This part holds down the outer rings of a bearing pair, 32 mm across, that lie flush with the top of their round 64 mm housing. A 20 mm lifting screw turns through the middle and can pull the bearings upward with 2.75 kN; four 5.5 mm holes on a 52 mm circle pass through the housing and can be reached from below. At its lowest, a ball nut brings its own screw heads to 7 mm above the housing's top. The place is dry and indoors, and the robot needs four, so 1,600 a year.

Only 7 mm is free above the housing, so screw heads on top would take up the nut's clearance. I tap the cap itself and bring the M5 screws up from below. The top stays flat, and a 4 mm cap leaves 3 mm under the nut's screws at the lowest point.

The thickness also has to hold the thread. 4 mm gives five turns of M5, and each screw carries 2,750/4 = 688 N.

The bore is 27 mm. It overlaps the 32 mm outer rings by 2.5 mm all round and stays 3.5 mm clear of the turning screw. The outside follows the housing at 64 mm.

A plain disc like this is laser-cut from S235 sheet, tapped and zinc plated. It needs no turning.

The part in CadQuery (millimetres):

```python
"""Bearing cap. Tapped for screws from below, so that no head stands under the ball nut."""

import cadquery as cq

HOUSING_D = 64
HOUSING_PCD = 52
CAP_T = 4
CAP_BORE = 27

result = (
    cq.Workplane("XY")
    .circle(HOUSING_D / 2)
    .circle(CAP_BORE / 2)
    .extrude(CAP_T)
    .faces(">Z")
    .workplane(origin=(0, 0, CAP_T))
    .polarArray(HOUSING_PCD / 2, 45, 360, 4)
    .hole(5)
)
```
